We need the front shell of the pelvis, which also holds the emergency stop button. Heights are above the floor, other sizes from the middle and from the hips' pitch axis.

- Frame: a block with flat sides 28 mm from the middle. Each side has M4 threads 9 mm deep, one 30 mm ahead at height 1015, one 12 mm behind at 1020. From the block's top at height 1040 a round column of 80 mm, in the middle and straight above the pitch axis, runs up into the torso.
- Legs: a drum of 54 mm radius lies round the pitch axis at height 905 on each side, and swings out with the leg. As a leg spreads, the thigh's dome swings up to height 1010 beside the block.
- Stop button: 16 mm panel hole and nut, on the right flank, 22 mm ahead, height 1040, face 56 mm from the middle. People will slap it.
- Light bar: 51 × 7 mm lens with a 10 mm flange, 71 mm ahead, height 1038.
- Another shell joins on 20 mm behind the axis. The torso begins at height 1082.

100 a year.

At 100 a year a shell with side openings, posts and a button seat is printed in PA12 rather than moulded. The wall is 1.8 mm, and the floor between the legs up to 5.4 mm.

The slap on the button is the one real load, so the panel there is 3 mm thick. It is a flat round pad of 28 mm, which seats the button squarely, and the shell behind it is cleared to 22 mm for the nut.

Four posts of 12 mm reach in to the block's sides. M4 screws go in from the flanks with their heads sunk, so the front shows none.

Each side is cut away from 27 mm outward. The opening runs to 58 mm ahead of the pitch axis, clear of the 54 mm drum. Above it an arch reaches height 1013, for the thigh's dome. Between the legs the shell runs back under the pelvis, to 54 mm behind the axis. The top is open for the column.

The light bar's flange is bonded to the back of a pad round its slot. Lower down are a field of hexagonal holes and a narrow slot.

CAD program (build123d, mm):

```python
"""Pelvis cover."""

import math
from functools import cache
from types import SimpleNamespace as Sizes
from build123d import *

HEIGHT, ANKLE_Z, SHIN, THIGH = 1700, 100, 405, 400
HIP_Z = ANKLE_Z + SHIN + THIGH
ROLL_X, ROLL_Y, ROLL_UP = 47.5, 66, 15  # the hip's roll axis and its output face
CLEAR = {2.5: 2.9, 3: 3.4, 4: 4.5, 5: 5.5, 6: 6.6}
LEG = Sizes(name="Leg", case=94, pilot=64, nose=3, race=15, race_r=33.5, vee=4.2, gear=33.5, flange=37.5, ring=49.5, body=77, spigot=73, back=76, board_z=78, end=87,
            bolt=4, bolts=12, bolt_r=42, bolt_seat=7, bolt_length=40, case_dowel=(4, 16), out_bolt=6, out_r=24, out_at=(26, 55, 90, 125, 154), out_thread=13.5, dowel=6, dowel_length=12,
            cup=(63.5, 61.3, 38, 10, 44), wave=(34, 43), wave_seat=25, input_ring=33, input_boss=44, stator=(73, 51, 47.5, 72.5), groove=(39, 70, 73), rotor=(50, 42, 51, 69), iron=69, web=60,
            bearing=(20, 32, 7), bearing_name="6804", bearing_z=65.5, shaft_bore=17, tube=(15, 12, 14), tube_z=5, tube_seat=23, tube_bearing=(15, 21, 4), tube_bearing_name="6702",
            rings=(25, 27, 34), board=(70, 19), posts=(45, 135, 225, 315), post_r=30, lead=(9, 7, 3), lead_r=29, phases=(2.3, 2.1), pad=(54, 306), inlet=(21.5, 315),
            plug=(17, 5.6), plug_r=33, socket_depth=10, plugs={-1: 12, 0: 13, 1: 12}, cable=5, socket=Sizes(flange=52, wall=3, floor=94, bottom=100, bolt=5, spots=(12, 15), window=20), ratio=80)
ROLL_GUARD = Sizes(room=86, lid=3, flange=94)
PELVIS_BLOCK = Sizes(half=28, front=-40, bottom=972, back_top=1011, top=1040, bolts=[(x, z) for x in (-20, 20) for z in (980, 1002)], cable_z=991, lead_z=1028, plate=20, sunk=7)
STOP_FACE = 56
PELVIS_POSTS = [(-30, 1015), (12, 1020)]
TRUNK_WALL = 1.8
PELVIS_ROWS = [(856, 26, -38, 40, .5, .6), (864, 40, -58, 60, .55, .7), (886, 47, -75, 70, .6, .75), (930, 51, -80, 96, .6, .8), (972, 54, -81, 130, .6, .66), (1012, 56, -80, 130, .58, .6),
               (1046, 56, -76, 90, .54, .4), (1079, 48, -56, 50, .44, .42), (1088, 45, -50, 40, .42, .42)]
PELVIS_SPLIT = 20
PELVIS_TOP = 1079
LIGHTS = {"Belly light": Sizes(y=-82, z=1143, size=(18, 5, 5)), "Pelvis light": Sizes(y=-71, z=1038, size=(44, 7, 5))}
STOP_BUTTON = (-22, 1040)
X, Y, Z = Vector(1, 0, 0), Vector(0, 1, 0), Vector(0, 0, 1)
CUT = Mode.SUBTRACT
FAR = 400


def outline(points):
    """A flat face through (u, v) corners; a third number rounds that corner."""
    face = Face(Wire.make_polygon([p[:2] for p in points]))
    for u, v, r in (p for p in points if len(p) > 2):
        face = face.fillet_2d(r, [face.vertices().sort_by_distance((u, v, 0))[0]])
    return face if face.normal_at().Z > 0 else -face


def prism(axis, shape, start=-FAR, end=FAR):
    """An outline drawn from the side (X: y, z), the front (Y: x, z) or above (Z: x, y), extruded from start to end."""
    plane = {0: Plane.YZ, 1: Plane.XZ, 2: Plane.XY}[list(axis).index(1)]
    face = outline(shape) if isinstance(shape, list) else shape.face()
    return Solid.extrude((plane * face).translate(axis * start), axis * (end - start))


def rod(d, at, way, length):
    return Solid.make_cylinder(d / 2, length, Plane(at, z_dir=way))


def block(x0, x1, y0, y1, z0, z1):
    return Solid.make_box(x1 - x0, y1 - y0, z1 - z0, Plane((x0, y0, z0)))


def turned(profile, way=Z, at=(0, 0, 0)):
    """A profile of (radius, distance along way) revolved about way."""
    return Plane(at, z_dir=way) * Solid.revolve(Plane.XZ * outline(profile), 360, Axis.Z)


def even(rows, step):
    """Rows at even steps, on curves that pass through the given ones and never overshoot them."""
    steps = [math.hypot(b[0] - a[0], max(abs(v - u) for u, v in zip(a[1:], b[1:]))) for a, b in zip(rows, rows[1:])]
    rates = [[(v - u) / h for u, v in zip(a, b)] for a, b, h in zip(rows, rows[1:], steps)]
    slopes = [rates[0], *([2 * p * q / (p + q) if p * q > 0 else 0 for p, q in zip(a, b)] for a, b in zip(rates, rates[1:])), rates[-1]]
    out, count = [], max(round(sum(steps) / step), 8)
    for i in range(count + 1):
        s, k = i * sum(steps) / count, 0
        while k < len(steps) - 1 and s > steps[k]:
            s, k = s - steps[k], k + 1
        t, h = s / steps[k], steps[k]
        out.append([(1 + 2 * t) * (1 - t) ** 2 * a + t * (1 - t) ** 2 * h * p + t * t * (3 - 2 * t) * b + t * t * (t - 1) * h * q for a, b, p, q in zip(rows[k], rows[k + 1], slopes[k], slopes[k + 1])])
    return out


def limb_section(w, front, back, square_front, square_back):
    mid = (front + back) / 2
    return [(w * square_front, front), (w, mid + (front - mid) * square_front), (w, mid + (back - mid) * square_back), (w * square_back, back)]


def hull(rows, wall=0.0, section=limb_section, half=False, shut=(False, False), step=13):
    """A smooth solid along z, each section a spline inside the polygon that section() gives for x > 0.
    With wall it is the room inside, which runs past an end unless that is shut. half: only the side x > 0."""
    if wall:
        ends = []
        for closed, a, b in ((shut[0], rows[0], rows[1]), (shut[1], rows[-1], rows[-2])):
            t = (wall if closed else -3) / abs(b[0] - a[0])
            ends.append([u + (v - u) * (t if closed or not k else 0) for k, (u, v) in enumerate(zip(a, b))])
        rows = [ends[0], *rows[1:-1], ends[1]]
    rows = even(rows, step)
    rims = [[Vector(*p, row[0]) for p in section(*row[1:])] for row in rows]
    rims = [[Vector(-rim[0].X, rim[0].Y, rim[0].Z), *rim, Vector(-rim[-1].X, rim[-1].Y, rim[-1].Z)] for rim in rims]
    wires = []
    for k, rim in enumerate(rims):
        below, above = rims[max(k - 1, 0)], rims[min(k + 1, len(rims) - 1)]
        sides = []  # each side of the polygon, moved in by the wall where the skin leans
        for i in range(len(rim) - 1):
            inward, rise = Z.cross(rim[i + 1] - rim[i]).normalized(), above[i] + above[i + 1] - below[i] - below[i + 1]
            sides.append((inward, wall * min(math.hypot(1, rise.dot(inward) / rise.Z), 2.4)))
        points = [p + m * a + (n - m * m.dot(n)) * ((b - a * m.dot(n)) / max(1 - m.dot(n) ** 2, .25)) for p, (m, a), (n, b) in zip(rim[1:], sides, sides[1:])]
        edge = -1 if wall and half else 0
        front, back = Vector(edge, points[0].Y, points[0].Z), Vector(edge, points[-1].Y, points[0].Z)
        net = [front, *points, back] if half else [back, *(Vector(-p.X, p.Y, p.Z) for p in reversed(points)), *points, back]
        curve = Edge.make_bspline(net, [0, 0, *range(len(net) - 1), len(net) - 2, len(net) - 2], 2)
        wires.append(Wire([curve, Edge.make_line(back, front)] if half else [curve]))
    return Solid.make_loft(wires)


def disc(r, u=0, v=0):
    return Face(Wire.make_circle(r, Plane((u, v, 0))))


def slot(a, b, width):
    """A round-ended slot between two centres."""
    a, b = Vector(*a), Vector(*b)
    along = (b - a).normalized() * width / 2
    across = Z.cross(along)
    return Face(Wire([Edge.make_line(a - across, b - across), Edge.make_three_point_arc(b - across, b + along, b + across),
                      Edge.make_line(b + across, a + across), Edge.make_three_point_arc(a + across, a - along, a - across)]))


def belt(circles):
    """The outline of a belt laid anticlockwise round circles (u, v, r); a negative radius bends it inward, 0 is a corner."""
    spans = []
    for (u, v, r), (u2, v2, r2) in zip(circles, circles[1:] + circles[:1]):
        angle = math.atan2(v2 - v, u2 - u) - math.acos((r - r2) / math.hypot(u2 - u, v2 - v))
        out = Vector(math.cos(angle), math.sin(angle))
        spans.append((Vector(u, v) + out * r, Vector(u2, v2) + out * r2))
    edges = []
    for (_, _, r), before, after in zip(circles, spans[-1:] + spans, spans):
        if r and (before[1] - after[0]).length > 1e-6:
            edges.append(Edge.make_tangent_arc(before[1], before[1] - before[0], after[0]))
        edges.append(Edge.make_line(*after))
    return Face(Wire(edges))


GUARD_TOP = ROLL_GUARD.room + ROLL_GUARD.lid
PELVIS_REAR = ROLL_Y + LEG.flange + PELVIS_BLOCK.plate


@cache
def pelvis_skin(wall=0.0):
    z, r = HIP_Z + ROLL_UP, LEG.case / 2 + 4.5 - wall
    seat = Solid.make_loft([(Plane.XZ.offset(-y) * belt([(-ROLL_X, z, r - less), (ROLL_X, z, r - less), *((s * (20 - less), z + 83 - 1.5 * less, r - 36) for s in (1, -1))])).outer_wire()
                            for y, less in ((ROLL_Y + 4 - bool(wall), 0), (PELVIS_REAR + 2, 0), (PELVIS_REAR + 12, 2), (ROLL_Y + GUARD_TOP - 3, 4.5), (ROLL_Y + GUARD_TOP + 3.4 - wall, 8.5))], ruled=True)
    return hull(PELVIS_ROWS, wall, shut=(True, True)).fuse(seat) & block(-FAR, FAR, -FAR, FAR, PELVIS_ROWS[0][0] + 3 * wall - (not wall), PELVIS_TOP + bool(wall))


def post_seat(face):
    return face + 2.6


def recess(at, way, head, clear, reach=120):
    """A screw's sunk hole: its head sits at at, and comes in from way."""
    return turned([(0, -14), (clear / 2, -14), (clear / 2, 0), (head / 2, 0), (head / 2, reach), (0, reach)], way, at)


def hip_openings():
    opening = [(-58, HIP_Z - 70, 40), (ROLL_Y + 4.5, HIP_Z - 70), (ROLL_Y + 4.5, HIP_Z + 72, 10), (-58, HIP_Z + 72, 52)]
    opening = outline(opening) + disc(38, 2, HIP_Z + 70)  # the hip's dome swings into this arch as the leg spreads
    return [prism(X, opening, *sorted((s * 27, s * FAR))) for s in (-1, 1)]


def pelvis_front(gap, reach):
    """The front cover's share of the pelvis, which runs back between the legs."""
    y, crotch = PELVIS_SPLIT + gap, HIP_Z - 5
    return prism(X, [(-FAR, 0), (reach, 0), (reach, crotch), (y, crotch), (y, HEIGHT), (-FAR, HEIGHT)])


def light_seat(name, grow=0.0):
    """The slot of a light bar and the room for its flange; grown, the pad that holds it."""
    y, z, (w, h, _) = vars(LIGHTS[name]).values()
    around = lambda width, start, end: prism(Y, slot((-w / 2, z), (w / 2, z), width), start, end)
    return [around(h + 3 + grow, -FAR, y)] if grow else [around(h, -FAR, y), around(h + 3.4, y, y + 12)]


def side_posts(spots):
    return [rod(12, (s * PELVIS_BLOCK.half, y, z), s * X, FAR) for s in (-1, 1) for y, z in spots]


def side_recesses(spots):
    return [recess((s * post_seat(PELVIS_BLOCK.half), y, z), s * X, 8.4, CLEAR[4]) for s in (-1, 1) for y, z in spots]


y, z = STOP_BUTTON
vents = [(x + 4.5 * (k % 2), 922 + 8 * k) for k in range(7) for x in range(-27, 28, 9) if abs(x + 4.5 * (k % 2)) < 29 - 1.6 * k]
with BuildPart() as cover:
    add(pelvis_skin() & pelvis_front(0, ROLL_Y - 12))
    add(rod(28, (-STOP_FACE, y, z), X, 12))
    add(pelvis_skin(TRUNK_WALL).cut(*side_posts(PELVIS_POSTS), rod(28, (3 - STOP_FACE, y, z), -X, 9), *light_seat("Pelvis light", 2)), mode=CUT)
    add([*hip_openings(), rod(16.2, (-FAR, y, z), X, FAR - 40), rod(30, (-STOP_FACE, y, z), -X, 9), rod(22, (3 - STOP_FACE, y, z), X, 10)], mode=CUT)
    add([*light_seat("Pelvis light"), prism(Y, slot((-20, 909), (20, 909), 4), -FAR, 0)], mode=CUT)
    with BuildSketch(Plane.XZ.offset(70)):
        with Locations(*vents):
            RegularPolygon(3.7, 6, rotation=30)
    extrude(amount=20, mode=CUT)
    add(side_recesses(PELVIS_POSTS), mode=CUT)

result = cover.part
```
